- Pivot for a pair of load wheels in the leg tip of a pallet stacker. The wheels rock about it by 6° each way on uneven floors.
- Datum: middle of the leg, along the pin's axis.
- The leg is 130 mm wide with an 83 mm slot, so two walls of 23.5 mm remain, bored 25 mm.
- Two rocker plates, 9.5 mm thick and bored 25 mm, hang on the pin at ±35.8 mm.
- One wall has an M8 thread from above, square to the bore, at +53.25 mm.
- Moving fork bars pass 6 mm from one side of the leg and 11 mm from the other. A lead pipe along the second bar leaves only 4.6 mm there.
- Load: 10 kN upward from the two rockers together, with the pallet off centre.
- Wet dirt from the floor can reach it. Fitters must be able to change it.
- 300 a year.

Nothing may stick out towards the fork bars, so the pin has no head. It is 130 mm long, flush with the leg, and a set screw in the M8 thread holds it. The screw's tip presses on the floor of a groove 9 mm wide and 22 mm in diameter, which stops the pin from sliding or turning in the leg; the rockers turn on it.

Each rocker loads the pin with 5 kN about 17.5 mm from the middle of its wall. Even if all that bending reached the groove, it would be 87,500 / 1,045 = 84 MPa, which is low for C45. Pressure in the rocker bores is 5,000 / (24.94 x 9.53) = 21 MPa, acceptable for slow rocking.

The pin is turned from bar to 24.94 mm, 0.06 under the bores, so that it pushes in by hand. Chamfers of 1 mm lead it through four plates. It is blackened, which is only light protection against wet dirt, so it needs grease. No hole leads grease to the rockers, so the pin is greased when it is fitted, and at every service it is taken out, wiped and greased again. For this the forks are raised and blocked, and the leg is jacked up and set on blocks, as no wheel carries it once the pin is out; once the set screw is backed off, a drift pushes the pin out.

The part in OpenSCAD (millimetres):

```openscad
// Bogie pin.

$fn = 96;

LEG_W = 130;
BOGIE_PIN = 25;
SLOT_W = 83;
BOGIE_SCREW_Y = (SLOT_W + LEG_W) / 4;
BOGIE_GROOVE = 22;

// a set screw in the leg enters its groove
module pin() {
    d = BOGIE_PIN - 0.06;
    low = BOGIE_SCREW_Y - 4.5;
    high = BOGIE_SCREW_Y + 4.5;
    lead = 1;

    rotate_extrude()
        polygon([
            [0, -LEG_W / 2],
            [d / 2 - lead, -LEG_W / 2],
            [d / 2, -LEG_W / 2 + lead],
            [d / 2, low],
            [BOGIE_GROOVE / 2, low],
            [BOGIE_GROOVE / 2, high],
            [d / 2, high],
            [d / 2, LEG_W / 2 - lead],
            [d / 2 - lead, LEG_W / 2],
            [0, LEG_W / 2]
        ]);
}

pin();
```
